- 400,000 a year of this hand: anticlockwise seen from above, lifting a toy quadcopter.
- Datum: the motor's top face on its axis, z up, mm.
- Shaft 0.8 across, plain, standing up 5. The motor's holder rises to 0.8 round it, with a 5.4 opening.
- Lift: 7.2 g in a hover; 10 g wanted at half charge.
- Motor: 59,000 rpm unloaded, stall torque 1.2 mN·m, 0.5 mN·m available at full throttle.
- Room: the body's flank is 20.5 from the axis; nothing above 6.6.
- When the craft is folded, the flank is 11.7 from the axis, a second propeller turns on an axis 11 away along the flank at the same height, and the blades must lie side by side.
- Pushed on by hand in assembly, and pulled off to be replaced after crashes.
- Flown indoors, with frequent strikes on walls and furniture.

A large disc saves power, so the blades reach 17.8 mm and leave just under 3 mm to the flank. Two blades can be turned parallel to the neighbour's when folded: at 38° to the flank they reach 11.3 mm toward it, and the two propellers' centre lines lie 11 × sin 38° = 6.8 mm apart, so the 5.2 mm greatest chord leaves room between them.

Full-throttle speed is about 59,000 × (1 − 0.5/1.2) = 34,000 rpm, a tip speed of 64 m/s. For a uniform blade the pull at the root is 1,130 × 64² / 2 = 2.3 MPa, which is small. Thickness is therefore set by what fills the mould. PA6, injection moulded, runs into a blade that thins from 0.9 to 0.4 mm with 0.2 mm edges, and it survives knocks.

Pitch falls from 34° at the root to 18° at the tip, with 5 % camber. The hub is 3.1 mm across and enters the holder's opening. Its blind bore stops on the shaft's end, which sets the height 0.5 mm above the motor. Three flats, 0.7 mm across their inscribed circle, grip the shaft. Lift is to be tested.

CAD program (CadQuery, mm):

```python
"""Propeller CCW. z = 0 is the hub's underside, 0.5 above the motor's top face; HEIGHT, MOTOR_TOP and HUB_Z count from the ground."""

import math
import cadquery as cq

HEIGHT = 30.7
MOTOR_TOP = 24.4
SHAFT_OUT = 5
HUB_D, HUB_Z, HUB_DIMPLE = 3.1, 24.9, (0.8, 0.4)
HUB_BORE, HUB_GRIP_D = 0.795, 0.7  # three flats grip the shaft, whose end stops on the bore's floor
HUB_BORE_DEPTH = MOTOR_TOP + SHAFT_OUT - HUB_Z
HUB_HEIGHT = HEIGHT - HUB_Z
BLADE_Z, BLADE_LAND, BLADE_CAMBER = 3.4, 0.2, 0.05  # the camber is a share of the chord
BLADE_ROWS = [  # radius, chord, angle, thickness; nylon, and as thin as the mould fills
    (0.7, 2.4, 34, 0.9), (3, 3.9, 28, 0.8), (6, 5, 23, 0.7), (9, 5.2, 21, 0.65), (12, 4.7, 20, 0.6),
    (15, 3.5, 19, 0.55), (16.6, 2.4, 18, 0.5), (17.4, 1.5, 18, 0.45), (17.8, 0.6, 18, 0.4),
]


def hub_bore():
    r = HUB_BORE / 2
    grip = cq.Workplane("XY").polygon(3, 2 * HUB_GRIP_D).extrude(HUB_BORE_DEPTH)
    bore = cq.Workplane("XY").circle(r).extrude(HUB_BORE_DEPTH).intersect(grip)
    return bore.union(cq.Workplane(obj=cq.Solid.makeCone(r + 0.2, HUB_GRIP_D / 2 - 0.05, 0.5)))


def blade_line(chord, angle, edge, middle):
    """Trailing edge, middle and leading edge of an arc that lies so far above a section's camber line."""
    run, rise = chord / 2 * math.cos(math.radians(angle)), chord / 2 * math.sin(math.radians(angle))
    return (-run, BLADE_Z - rise + edge), (0, BLADE_Z + BLADE_CAMBER * chord + middle), (run, BLADE_Z + rise + edge)


def make_propeller_ccw():
    sections = []
    for radius, chord, angle, thick in BLADE_ROWS:
        back, face = (blade_line(chord, angle, side * BLADE_LAND / 2, side * thick / 2) for side in (1, -1))
        section = (
            cq.Workplane("YZ", origin=(radius, 0, 0))
            .moveTo(*back[0])
            .threePointArc(back[1], back[2])
            .lineTo(*face[2])
            .spline([face[1], face[0]], includeCurrent=True)
            .close()
        )
        sections.append(section.val())
    blade = cq.Workplane(obj=cq.Solid.makeLoft(sections))
    r, dimple, floor = HUB_D / 2, HUB_DIMPLE[0] / 2, HUB_HEIGHT - HUB_DIMPLE[1]
    hub = (
        cq.Workplane("XZ")
        .moveTo(0, 0)
        .lineTo(r - 0.05, 0)
        .lineTo(r, BLADE_Z - 1.3)
        .lineTo(r, HUB_HEIGHT - 1.1)
        .tangentArcPoint((r - 1.1, HUB_HEIGHT), relative=False)
        .lineTo(dimple, HUB_HEIGHT)
        .lineTo(dimple - 0.05, floor)
        .lineTo(0, floor)
        .close()
        .revolve(360, (0, 0), (0, 1))
    )
    return hub.union(blade).union(blade.rotate((0, 0, 0), (0, 0, 1), 180)).cut(hub_bore())


result = make_propeller_ccw()
```
